This part sits on a servo motor's shaft and drives the gear that turns a robot's gripper, at up to 4,860 rpm and 22 N m, in an oil bath. Taken from the motor's flange face, the shaft is 24 mm thick and 55 long, with an 8 mm key and an M8 thread in its end; the mating gear has 39 teeth of module 2, lies from 31 to 47 mm, and has its axis 68 mm away. On that same axis a gear 116 mm across turns from 67 to 80 mm, motor and part go in together through a 66 mm hole, and 300 are made a year.

The centre distance gives the teeth: 68 mm at module 2 makes 68 teeth in the pair, so 29 here. The tip is 62 mm across and passes the 66 mm hole. The teeth are 18 mm wide and overlap the mating gear by 1 mm at each end. At 22 N m the tooth force is 22 / 0.029 = 760 N, little for hardened 42CrMo4. The 14.7 m/s at the pitch circle matter more for wear.

A key carries the torque, and an M8 screw through the closed front end draws the pinion onto the shaft. The hub ends at 62 mm, 5 short of the large gear, and the screw's head passes beside that gear.

The keyway is blind, and a broach would have to pass right through. It is slotted instead, and the slotting tool needs somewhere to end: an undercut 8 mm long and 32 in diameter. The keyway is 36 mm long, 1.5 diameters. The blank is turned, slotted, hobbed and hardened at the teeth, and its bore is ground last.

The model, in FreeCAD:

```python
"""Swivel pinion. z = 0 is the motor's flange face and the shaft points to -z, so distances from the flange are negative here."""

import math
import FreeCAD as App
import Part
from FreeCAD import Vector

UP = Vector(0, 0, 1)


def at_angle(radius, angle):
    return radius * math.cos(math.radians(angle)), radius * math.sin(math.radians(angle))


CLEAR = 9  # for the M8 draw bolt
KEY = (8, 7, 4)  # DIN 6885: width, height, depth in the shaft

# The wrist motor's shaft
SHAFT = 24
SHAFT_LENGTH = 55

BACKLASH = 0.08  # in modules, off each tooth

# The spur gear
MODULE = 2
TEETH = 29
START = -48
END = -30
TIP = MODULE * (TEETH + 2)

KEYWAY_RELIEF = 8  # the undercut at a blind keyway's end is so long, and so much wider than its bore

# Where the keyway runs, from the undercut to the mouth: 1.5 diameters at most.
KEYWAY_START = KEYWAY_RELIEF - SHAFT_LENGTH
KEYWAY_END = KEYWAY_START + math.floor(1.5 * SHAFT)


def revolved(outline):
    """A body about z from (diameter, z) corners"""
    points = [Vector(d / 2, 0, z) for d, z in outline]
    return Part.Face(Part.makePolygon(points + points[:1])).revolve(Vector(0, 0, 0), UP, 360)


def hub_keyway(d, z0, z1):
    width, height, depth = KEY
    return Part.makeBox(d / 2 + height - depth + 0.3, width, z1 - z0, Vector(0, -width / 2, z0))


def flank(module, teeth, count):
    """(radius, half the tooth's angle in degrees) along a 20 degree involute, from root to tip."""
    pitch, pressure = module * teeth / 2, math.radians(20)
    base, root, tip = pitch * math.cos(pressure), pitch - 1.25 * module, pitch + module
    at_base = (math.pi / 2 - BACKLASH) / teeth + math.tan(pressure) - pressure
    radii = [root + (tip - root) * k / (count - 1) for k in range(count)]
    rolls = [math.acos(min(base / r, 1)) for r in radii]
    return [(r, math.degrees(at_base - math.tan(a) + a)) for r, a in zip(radii, rolls)]


def cut_teeth(blank):
    """Cuts a spur gear's gaps into the blank; a tooth stands on +x."""
    side = [(r, 180 / TEETH - a) for r, a in flank(MODULE, TEETH, 7)]
    z = START - 0.5
    left, right = ([Vector(*at_angle(r, way * a), z) for r, a in side] for way in (1, -1))
    outer = Vector(TIP / 2 + MODULE, 0, z)
    curves = []
    for points in (left, right):
        curve = Part.BSplineCurve()
        curve.interpolate(points)
        curves.append(curve.toShape())
    outline = Part.Wire([
        curves[0],
        Part.LineSegment(left[-1], outer).toShape(),
        Part.LineSegment(outer, right[-1]).toShape(),
        curves[1],
        Part.LineSegment(right[0], left[0]).toShape(),
    ])
    gap = Part.Face(outline).extrude(UP * (END - START + 1))
    gaps = [gap.rotated(Vector(0, 0, 0), UP, 360 * (k + 0.5) / TEETH) for k in range(TEETH)]
    return blank.cut(gaps)


SWIVEL_BOLT_SEAT = -62
HUB = 42
LEAD = 0.5  # lead-in chamfers on the outer corners and the mouths

# A pinion that a key and a draw bolt hold on its motor's shaft
pinion = revolved([
    (HUB - 2 * LEAD, SWIVEL_BOLT_SEAT),
    (HUB, SWIVEL_BOLT_SEAT + LEAD),
    (HUB, START),
    (TIP - 2 * LEAD, START),
    (TIP, START + LEAD),
    (TIP, END - LEAD),
    (TIP - 2 * LEAD, END),
    (HUB, END),
    (HUB, KEYWAY_END - LEAD),
    (HUB - 2 * LEAD, KEYWAY_END),
    (SHAFT + 2 * LEAD, KEYWAY_END),
    (SHAFT, KEYWAY_END - LEAD),
    (SHAFT, KEYWAY_START),
    (SHAFT + KEYWAY_RELIEF, KEYWAY_START),
    (SHAFT + KEYWAY_RELIEF, -SHAFT_LENGTH),
    (CLEAR, -SHAFT_LENGTH),
    (CLEAR, SWIVEL_BOLT_SEAT + LEAD),
    (CLEAR + 2 * LEAD, SWIVEL_BOLT_SEAT),
])
pinion = pinion.cut(hub_keyway(SHAFT, KEYWAY_START, KEYWAY_END))

result = cut_teeth(pinion).removeSplitter()
Part.show(result)
```
